Design the upper anchor for a slim air cylinder that lifts a boat's intake arm. The cylinder hangs below a sloping brace. Four anchors a year cover both sides of two boats.

Interfaces, from the middle of the brace's lower face:
- The brace is a 20 × 20 mm aluminium bar, with a slot for M5 nuts along this face.
- The cylinder's rear eye turns on a 6 mm pin that lies across the brace, 58 mm below the face. The eye is 12 mm wide and 15 mm in outside diameter.
- The cylinder points down the brace and away from it, at 16° to the bar when the arm is up and about 33° when it is fully down.

The cylinder pushes with 121 N and pulls with 104 N. Most of that acts along the brace, so the anchor is loaded as a lever. Expect salt spray, sun and many thousands of strokes.

At 16° the force along the brace is 121 × cos 16° = 116 N, acting 58 mm out. Bending therefore sets the shape, rather than the pin.

The anchor is one sintered PA12 piece. Two 4 mm lugs hold the eye with 0.4 mm of play. Left separate all the way to the flange, they would be long thin legs and weak sideways, so the space between them is filled for the first 30 mm above the flange. The open fork begins 23 mm from the pin, which leaves room for the eye.

Where the fill ends, the lugs are about 22 mm wide: 116 × 23 / 663 mm³ = 4 MPa. At the flange the solid root is 28 mm wide and sees about 2.3 MPa. Both are low for nylon under repeated load.

The flange is 5 mm thick and 60 mm long. Its two M5 screws sit 44 mm apart along the slot, in line with the tipping force.

The model, in CadQuery:

```python
"""Cylinder hanger, drawn upside down: z = 0 is the brace's lower face, z points away from the brace, and y runs along it."""

import cadquery as cq

half = 10
lug = 5
m5 = 5.5
eye_gap = 12.4
eye_lug = 4
eye_pin = 6
eye_screw = 22
lift_drop = 68

base = (-11, 11, -30, 30)
screws = [(0, -eye_screw), (0, eye_screw)]
height = lift_drop - half
gap = eye_gap
thick = eye_lug
hole = eye_pin
root = 14
web = 30

plate = (
    cq.Workplane("XY")
    .rect(base[1] - base[0], base[3] - base[2])
    .extrude(lug)
    .edges("|Z")
    .fillet(3)
    .cut(cq.Workplane("XY").pushPoints(screws).circle(m5 / 2).extrude(lug))
)

slot = (
    cq.Workplane("XY")
    .workplane(offset=lug + web)
    .box(gap, 2 * root, height + 9 - lug - web, centered=(True, True, False))
)

eye = (
    cq.Workplane("YZ")
    .moveTo(-root, lug)
    .lineTo(root, lug)
    .lineTo(9, height)
    .threePointArc((0, height + 9), (-9, height))
    .close()
    .moveTo(0, height)
    .circle((hole + 0.2) / 2)
    .extrude(gap / 2 + thick, both=True)
    .edges(cq.selectors.RadiusNthSelector(0))
    .chamfer(0.5)
    .cut(slot)
)

result = plate.union(eye)
```
